Carries a servo motor at the end of a ball screw. Sizes count from the screw's axis.
- Motor: 60 mm square flange, pilot 50 mm, M5 screws on a 70 mm circle at the corners, 1.3 kg, peak torque 3.8 N m.
- Behind the plate lies the side face of a slotted beam, from 37 to 77 mm below the axis. Its slot, 57 mm below, takes M6 nuts anywhere along it.
- A shelf on the beam carries the screw's bearings. Two 4 mm dowels stand out of its end, 33 mm below the axis and 32 mm apart, and set the motor in line.
- On one axis the floor is 77 mm below.
- Sixty a year.

The dowels must line up motor and screw, so pilot, dowel holes and threads belong in one set-up on the mill. The outline has no such duty and is laser-cut from 10 mm 6061 plate.

The foot is 100 mm wide and stops 75 mm below the axis, 2 mm clear of the floor. Two M6 screws, 56 mm apart, clamp it to the slot. At peak torque they share a couple of 3.8 / 0.056 = 68 N.

Above the beam the plate tapers to a 66 mm head, 3 mm wider than the motor on each side. The M5 threads go right through the 10 mm, so the motor comes off from outside. The dowel holes are reamed 4.02 mm, so the plate slides on and off.

The part in CadQuery (millimetres):

```python
"""Motor plate."""

import cadquery as cq

CLEARANCE = {6: 6.6}
LEAD_IN = 0.4
DOWEL_D = 4  # ISO 2338, half in each piece
PIN_FIT = 0.02  # a pin's holes are reamed so much under and over its size
PROFILE_SIDE = 40  # 40 series, slot 8
SERVO = {"pilot": 50, "bolts": 49.5, "m": 5}  # 60 flange, bolt circle 70
DRIVE_HEIGHT = 37  # from the slotted beam's top
SHELF = {"thick": 8, "dowels": 32}
MOTOR_PLATE = {"width": 100, "head": 66, "shoulder": 12, "top": 32, "bottom": 75, "thick": 10, "corner": 3, "bolts": 56}
HALF = PROFILE_SIDE / 2
SIDES = (-1, 1)

MOTOR_PLATE_HOLES = [(i * MOTOR_PLATE["bolts"] / 2, -DRIVE_HEIGHT - HALF) for i in SIDES]
DOWEL_HOLES = [(i * SHELF["dowels"] / 2, SHELF["thick"] / 2 - DRIVE_HEIGHT) for i in SIDES]

p = MOTOR_PLATE
right = [
    (p["width"] / 2, -p["bottom"]),
    (p["width"] / 2, -DRIVE_HEIGHT),
    (p["head"] / 2, -p["shoulder"]),
    (p["head"] / 2, p["top"]),
]
left = [(-x, y) for x, y in reversed(right)]
dowel_d = DOWEL_D + PIN_FIT

plate = (
    cq.Workplane("XY")
    .polyline(right + left)
    .close()
    .extrude(p["thick"])
    .edges("|Z")
    .fillet(p["corner"])
)

# 60 servo flange
plate = (
    plate.faces(">Z")
    .workplane(origin=(0, 0, 0))
    .cskHole(SERVO["pilot"], SERVO["pilot"] + 2 * LEAD_IN, 90)
    .faces(">Z")
    .workplane(origin=(0, 0, 0))
    .rarray(SERVO["bolts"], SERVO["bolts"], 2, 2)
    .hole(SERVO["m"])
)

plate = (
    plate.faces(">Z")
    .workplane(origin=(0, 0, 0))
    .pushPoints(MOTOR_PLATE_HOLES)
    .hole(CLEARANCE[6])
    .faces(">Z")
    .workplane(origin=(0, 0, 0))
    .pushPoints(DOWEL_HOLES)
    .cskHole(dowel_d, dowel_d + 2 * LEAD_IN, 90)
)

result = plate
```
